This is the rotating deck of a small indoor pan-tilt camera, 2,000 a year. All positions are from the pan axis. Four M3 screws rise from a 120 mm turntable bearing at 44.5 mm radius, on the x and y axes, each with an 8 mm spacer beneath the deck and a nut on top. A drive horn fits from below, with a 7.96 mm pilot 1.5 mm high and four M3 threads at 7 mm radius, at 45°. The horn's spline has to place the deck, so the deck must be free to shift 0.4 mm on the bearing screws until they are tightened. A tilt-servo holder stands on top, held by M4 screws at x = -14.75 and 34.75, y = -10.5 and -0.5. The tilted head swings past at 60.6 mm radius. The deck takes 50 N downward and 1.5 N m of drive torque.

Two things compete to locate this deck, the bearing's screws and the drive spline, and the spline has to win. The screw holes are therefore 3.8 mm for M3, which gives 0.4 mm each way. The centre hole is reamed to 8 mm for the horn's pilot, with a 0.4 mm lead-in underneath.

It is a flat disc of 1.9 mm 5052-H32, laser-cut and anodised black. A 120 mm diameter covers the bearing and leaves 0.6 mm to the passing head. With 50 N at the middle, a diagonal section sees at most 25 x 31.5 = 790 N mm. About 92 mm of width remains between the holes, so the stress is near 14 MPa.

The horn's screws pass through 3.4 mm holes and the holder's through 4.5 mm ones. Two further M4 holes, two 3 mm holes and four countersunk rim holes are left free.

CAD program (CadQuery, mm):

```python
"""Turning plate."""

from math import cos, radians, sin
import cadquery as cq

SHEET = 1.9  # nearest stock gauge to 2 mm
M3_CLEAR = 3.4
M4_CLEAR = 4.5
SPARE_HOLE = 3
BASE_D = 120
LEG_R, LEG_ANGLE = 55, 45  # circle of the four rim holes and the two 3 mm holes, and the angle of the first rim hole
STUD_R = 44.5
STUD_HOLE = 3.8  # the deck can shift 0.4 each way on the ring's screws, so that the pan spline places it
RIM_HOLE, RIM_SINK = 4.2, 6.6
SERVO_MID = 10
EAR_PITCH = 49.5
EAR_ROW = 10
PILOT_LEAD_IN = 0.4
HUB_D, HUB_R = 8, 7  # the usual servo hub: a centre hole, and four holes on a 14 circle
EAR_HOLES = [(SERVO_MID + side * EAR_PITCH / 2, row * EAR_ROW / 2) for side in (-1, 1) for row in (-1, 1)]
FOOT_ROW = -10.5
EAR_X = sorted({x for x, _ in EAR_HOLES})
FOOT_HOLES = [(x, FOOT_ROW + k * EAR_ROW) for x in EAR_X for k in (0, 1)]


def polar(r, angle):
    return r * cos(radians(angle)), r * sin(radians(angle))


def circle_of(r, count=4, start=0):
    return [polar(r, start + 360 * k / count) for k in range(count)]


plate = (
    cq.Workplane("XY")
    .circle(BASE_D / 2)
    .extrude(SHEET)
    .faces(">Z")
    .workplane(origin=(0, 0, 0))
    .pushPoints(circle_of(HUB_R, start=45))
    .hole(M3_CLEAR)
    .pushPoints(circle_of(STUD_R))
    .hole(STUD_HOLE)
    .pushPoints(circle_of(LEG_R, 2))
    .hole(SPARE_HOLE)
    .pushPoints(FOOT_HOLES + [(x, FOOT_ROW + 2 * EAR_ROW) for x in EAR_X])
    .hole(M4_CLEAR)
    .pushPoints(circle_of(LEG_R, start=LEG_ANGLE))  # rim holes, left empty
    .cskHole(RIM_HOLE, RIM_SINK, 90)
    .faces("<Z")
    .workplane(origin=(0, 0, 0))  # reamed for the pan horn's pilot
    .cskHole(HUB_D, HUB_D + 2 * PILOT_LEAD_IN, 90)
)

result = plate
```
